- Job: take the push and pull of a levelling link into a welded head bracket, so that the head stays level as its arm moves.
- Datum: the head's pivot axis, X rearward, Y up.
- Link joint: 65 mm from the pivot, at X −32.5, Y −56.3. A pressed bush needs a 16 mm hole.
- The link's fork has a 12 mm slot, is 24 mm wide, and its slot ends 48 mm from the joint. The link runs rearward, from 22 degrees above level to 77 below.
- A 25 mm pivot pin passes through at the datum, carried by other parts.
- Support: a 30 × 30 mm cross tube of S355 with a 2 mm wall, centred at X −5, Y 52 and welded at both ends to the bracket's posts, which are of the same tube. Each end takes the load of one lug.
- Load: 8.7 kN along the link. 80 a year.

The fork's slot sets the thickness: 10 mm plate leaves 1 mm a side. It is laser-cut from S355.

The pivot pin is carried elsewhere, so its hole here is 26 mm and touches nothing. All the load must therefore reach the cross bar, which takes the place of the brief's tube. With the link level, 8.7 kN acts 93 mm below the bar's underside, which makes 0.81 kN m at the joint. A weld under the bar alone would be only 27 mm long, so the plate also runs up the bar's rear face and is welded there. It stops 4 mm below the bar's top, so that the weld can run round its end. Its edges on the bar are bevelled after cutting, and it is welded through the full 10 mm.

The tube itself is too weak for this. The load passes 108 mm from its axis and twists it with 0.94 kN m, but with a 2 mm wall it yields at about 0.64 kN m. The head bracket's designer is therefore asked for a solid 30 × 30 mm bar of S355 in the same place, which yields at 1.12 kN m. The bar's end joints must bear the same twist. The posts' 2 mm walls would yield there at about 0.64 kN m too, so the same designer is asked to make the posts of 30 × 30 mm tube of S355 with a 4 mm wall, which bears about 1.09 kN m, and to weld the bar to them all round with a throat of 4 mm. Both the tube and the posts must be changed before the lug is made. The lug is drawn for the bar.

Round the pivot hole the plate keeps a 24 mm radius. Between that hub and the link's eye the rear edge is drawn in to a waist. When the link swings up to 22 degrees, the solid end of its fork enters this hollow and clears the hub by more than 3 mm.

The eye has a 16 mm radius, which leaves 8 mm of steel round the bush. Its hole is reamed in line with the opposite lug after welding.

The part in FreeCAD (millimetres):

```python
"""Head lug. Welded under the solid cross bar and up its back; its waist lets the link's fork swing in as the arm folds."""

import math
import FreeCAD as App
import Part
from FreeCAD import Vector


def polar(radius, angle, centre=(0, 0)):
    return centre[0] + radius * math.cos(math.radians(angle)), centre[1] + radius * math.sin(math.radians(angle))


def heading(a, b):
    return math.degrees(math.atan2(b[1] - a[1], b[0] - a[0]))


BAR = 30  # solid square bar
HALF_BAR = BAR / 2
WELD_ROOM = 4  # the weld on the bar's back runs round the plate's upper end
LUG_T = 10
PIN_D = 25
BLOCK_H = 60
BLOCK_CROWN = 23
CRANK_R = 65
LINK_BUSH_D = 16
LINK_EYE_R = 16
UPPER_THROW = polar(CRANK_R, -120)
HEAD_HUB_R = 24
HEAD_POST_X = -5
HEAD_FOOT_Y = BLOCK_H - BLOCK_CROWN


def outline(*corners):
    """A face round corners (x, y) and circles (x, y, radius), taken anticlockwise."""
    spots = [(c[:2], c[2] if len(c) > 2 else 0) for c in corners]
    pairs = list(zip(spots, spots[1:] + spots[:1]))
    normals = [heading(a, b) - math.degrees(math.acos((ra - rb) / math.dist(a, b))) for (a, ra), (b, rb) in pairs]
    edges = []
    for k, ((a, ra), (b, rb)) in enumerate(pairs):
        before, after = normals[k - 1], normals[k]
        if ra:
            ways = (before, before + (after - before) % 360 / 2, after)
            edges.append(Part.Arc(*(Vector(*polar(ra, way, a)) for way in ways)).toShape())
        edges.append(Part.LineSegment(Vector(*polar(ra, after, a)), Vector(*polar(rb, after, b))).toShape())
    return Part.Face(Part.Wire(edges))


def plate(thick, shape, holes=()):
    """A flat plate on z = 0; holes are (diameter, places)."""
    part = shape.extrude(Vector(0, 0, thick))
    for d, places in holes:
        for x, y in places:
            part = part.cut(Part.makeCylinder(d / 2, thick + 2, Vector(x, y, -1)))
    return part


# The edges on the bar are bevelled for the weld after cutting; they are drawn square
back, top = HEAD_POST_X + HALF_BAR, HEAD_FOOT_Y + BAR - WELD_ROOM
shape = outline((HEAD_POST_X - 12, HEAD_FOOT_Y), (*UPPER_THROW, LINK_EYE_R), (0, -26), (0, 0, HEAD_HUB_R), (back + 24, HEAD_FOOT_Y), (back + 20, top), (back, top), (back, HEAD_FOOT_Y))

result = plate(LUG_T, shape, [(PIN_D + 1, [(0, 0)]), (LINK_BUSH_D, [UPPER_THROW])])
Part.show(result)
```
